This fitting joins a UAV's left tail boom to its tail panel and a small fin. Datum: the boom's rear end, on its axis; y aft, z up.
- Boom: 38.1 mm tube, held by an M5 cross bolt at y -82, 50 mm between head and nut. It is plugged in at assembly.
- Panel: rises inboard at 38°; its chord of 210 mm tips up 5° towards the rear. Leading edge at y -42, z -4.5. The skins start 40 mm from the boom's axis.
- The panel's 19.05 mm spar tube crosses at y -6.5 and ends 24 mm from the axis.
- Fin below: root 115 × 12 mm, from y -44 at z -26, with a tongue 5 × 50 mm, 11 mm high, from y 4.
- A 3 mm servo cable runs from boom to panel.
- Air load 75 N on the panel, shared with its other end. Sun and rain.

Three parts meet here at odd angles, with a cable passage between them. A mould would need several slides, so for 60 a year it's printed in PA12 and painted.

The socket is 105 mm deep, nearly three boom diameters, so the boom can't rock on its bolt. Its bore is 38.4 mm, with a flared mouth to lead the boom in, and the wall is 4.3 mm. Bosses 14 mm across bring the bolt's faces out to 50 mm.

Behind the boom's end the body bends by 5° on a 200 mm radius, then tapers to a tail, so the panel's angle is built in and needs no setting. The panel's stub has its full section for 40 mm, then a 25 mm plug that is glued into the skins. The spar's hole stops about 3 mm short of the boom's bore. A 24 mm passage and a slot carry the cable round to the panel. A pocket underneath locates the fin's tongue.

The part in build123d (millimetres):

```python
"""Left tail root. The origin is on the boom's axis, 60 mm ahead of the boom's rear end; y aft, z up."""

import math
from collections import namedtuple
from build123d import *

SEAM = 0.09  # half the glue line between two half shells
BOND = 0.15  # glue line round ribs and plugs
CLEAR = {3: 3.4, 4: 4.5, 5: 5.5, 6: 6.6, 10: 10.2, 12: 12.2}
SKIN = 1
Foil = namedtuple("Foil", "upper lower aim chord hinge")
EDGE = SKIN + SEAM  # half the trailing edge
WEB_T = 4
KNUCKLE = 1.8
SOCKET_D = 47
SOCKET_BORE = 38.4
FUNNEL = (1.1, 8)  # leads a boom into its socket
TAIL_Y, TAIL_SLOPE, TAIL_CHORD = 1255, 38, 210
TAIL_RIG, TAIL_BEND = 5, 200  # the tail is set so much flatter than the wing and the booms, by a bend of this radius behind each boom's end
TAIL_ARCS = ((6, 50), (26, 22), (114, None))
TAIL_FOIL = Foil(TAIL_ARCS, TAIL_ARCS, (145, 10.5), TAIL_CHORD, 145)
STUB = 40
PLUG = 25
CHANNEL = (52, 132)
TAIL_SPAR_D = 19.05
TAIL_SPAR_Y = 36
TAIL_SPAR_END = 24
TAIL_SOCKET_Y = (-45, 60)  # mouth and floor, from the origin
BOOM_BOLTS_Y = (445, TAIL_Y - 22)
BOLT_PAD = 25
FIN_Y = 16
FIN_Z = -26
FIN_ROOT = (115, 12)
FIN_TONGUE = (5, 50, 11)
X = Vector(1, 0, 0)
Z = Vector(0, 0, 1)
BASE = (Align.CENTER, Align.CENTER, Align.MIN)
HANG = (Align.CENTER, Align.CENTER, Align.MAX)


def sin(a): return math.sin(math.radians(a))


def cos(a): return math.cos(math.radians(a))


def flank(foil, side, inset=0, until=None):
    """The edges of the upper (1) or lower (-1) flank on the plane x = 0, from the nose to y = until."""
    at = lambda r, a: Vector(0, centre[0] - r * cos(a), side * (centre[1] + r * sin(a)))
    edges, turned, centre, radius = [], 0, (0, SEAM), 0
    for r, angle in foil.upper if side > 0 else foil.lower:
        centre, radius = (centre[0] + (r - radius) * cos(turned), centre[1] - (r - radius) * sin(turned)), r
        if angle is None:  # as far as the straight that leaves it for the aim
            dy, dz = foil.aim[0] - centre[0], foil.aim[1] - centre[1]
            angle = 180 - math.degrees(math.atan2(dz, dy) + math.acos(r / math.hypot(dy, dz))) - turned
        edges.append(Edge.make_three_point_arc(*(at(r - inset, turned + angle * k / 2) for k in range(3))))
        turned += angle
    start, run = at(radius - inset, turned), Vector(0, foil.aim[0], side * foil.aim[1]) - at(radius, turned)
    return [*edges, Edge.make_line(start, start + run * (((until or foil.aim[0]) - start.Y) / run.Y))]


def joined(*chains):
    """The face inside chains of edges whose ends are joined by straight lines."""
    chains = [c if isinstance(c, list) else [c] for c in chains]
    edges = []
    for chain, after in zip(chains, chains[1:] + chains[:1]):
        a = chain[-1] @ 1 if isinstance(chain[-1], Edge) else chain[-1]
        b = after[0] @ 0 if isinstance(after[0], Edge) else after[0]
        edges += [e for e in chain if isinstance(e, Edge)] + [Edge.make_line(a, b)]
    return Face(Wire(edges))


def backward(edges): return [e.reversed(reconstruct=True) for e in reversed(edges)]


def foil_face(foil, inset=0, until=None): return joined(flank(foil, 1, inset, until), backward(flank(foil, -1, inset, until)))


def web_front(foil): return foil.hinge - KNUCKLE - WEB_T


def tail_face():
    return joined(flank(TAIL_FOIL, 1), Vector(0, TAIL_CHORD, EDGE), Vector(0, TAIL_CHORD, -EDGE), backward(flank(TAIL_FOIL, -1)))


TAIL_BEND_AT = Vector(0, TAIL_SOCKET_Y[1], TAIL_BEND)
RIGGED = Location(TAIL_BEND_AT, (TAIL_RIG, 0, 0)) * Pos(-TAIL_BEND_AT)  # from a tail root's socket to its panel


def cross_bolt_pads(y, z=0):
    with Locations(Location((0, y, z), (0, 90, 0))):
        Cylinder(7, 2 * BOLT_PAD)
        Cylinder(CLEAR[5] / 2 - 0.1, 2 * BOLT_PAD, mode=Mode.SUBTRACT)


def funnel(y, z, side):
    """At a socket's mouth, which faces aft (1) or forward (-1)."""
    with Locations(Location((0, y, z), (side * 90, 0, 0))):
        Cone(SOCKET_BORE / 2 + FUNNEL[0], SOCKET_BORE / 2, FUNNEL[1], align=BASE, mode=Mode.SUBTRACT)


def channel_face():
    with BuildSketch(Plane.YZ) as channel:
        with Locations((sum(CHANNEL) / 2, 0)):
            SlotOverall(CHANNEL[1] - CHANNEL[0], 15)
    return channel.sketch.face()


def tail_stub(start, channel_start):
    """A fitting's share of a tail panel, along +x from the panel's end, with the plug that goes into the skins."""
    with BuildPart() as stub:
        extrude(tail_face().moved(Pos(start, 0, 0)), STUB - start, dir=X)
        extrude(foil_face(TAIL_FOIL, SKIN + BOND, web_front(TAIL_FOIL) - BOND).moved(Pos(STUB, 0, 0)), PLUG, dir=X)
    with BuildPart() as hollow:
        extrude(channel_face().moved(Pos(channel_start, 0, 0)), 100, dir=X)
        with Locations(Location((TAIL_SPAR_END - 0.3, TAIL_SPAR_Y, 0), (0, 90, 0))):
            Cylinder(TAIL_SPAR_D / 2 + 0.1, 100, align=BASE)
    return stub.part, hollow.part


def fin_section(chord, t):
    with BuildSketch() as outline:
        with BuildLine():
            EllipticalCenterArc((0, 0.4 * chord), t / 2, 0.4 * chord, start_angle=180, arc_size=180)
            TangentArc((t / 2, 0.4 * chord), (0.8, chord), tangent=(0, 1))
            Line((0.8, chord), (-0.8, chord))
            TangentArc((-t / 2, 0.4 * chord), (-0.8, chord), tangent=(0, 1))
        make_face()
    return outline.sketch.face()


side = 1

r, (mouth, floor) = SOCKET_D / 2, TAIL_SOCKET_Y
stub, hollow = (s.moved(RIGGED * Rot(0, 180 + TAIL_SLOPE, 0)) for s in tail_stub(0, 6))
with BuildPart() as root:
    with BuildSketch():
        Polygon((0, floor), (0, mouth), (r - 2, mouth), (r, mouth + 4), (r, floor), align=None)
    revolve(axis=Axis.Y)
    revolve(root.faces().sort_by(Axis.Y)[-1], Axis(TAIL_BEND_AT, X), TAIL_RIG)
    with BuildSketch(RIGGED):
        with BuildLine():
            Polyline((4, TAIL_CHORD + 4), (0, TAIL_CHORD + 4), (0, floor), (r, floor))
            TangentArc((r, floor), (4, TAIL_CHORD + 4), tangent=(0, 1))
        make_face()
    revolve(axis=Axis.Y.located(RIGGED))
    add(stub)
    with BuildSketch(Plane.XY.offset(FIN_Z)):
        add(fin_section(*FIN_ROOT).moved(Pos(0, FIN_Y, 0)))
    extrude(amount=-FIN_Z, dir=Z)
    cross_bolt_pads(BOOM_BOLTS_Y[1] - TAIL_Y)
    add(hollow, mode=Mode.SUBTRACT)
    with Locations(Location((0, floor, 0), (90, 0, 0))):
        Cylinder(SOCKET_BORE / 2, 200, align=BASE, mode=Mode.SUBTRACT)
        Cylinder(12, 60, align=HANG, mode=Mode.SUBTRACT)
    funnel(mouth, 0, -1)
    with Locations((0, floor + 4, FIN_Z)):
        Box(FIN_TONGUE[0] + 0.3, FIN_TONGUE[1] + 0.3, FIN_TONGUE[2] + 0.3, align=(Align.CENTER, Align.MIN, Align.MIN), mode=Mode.SUBTRACT)
    if side < 0:
        mirror(about=Plane.YZ, mode=Mode.REPLACE)

result = root.part
```
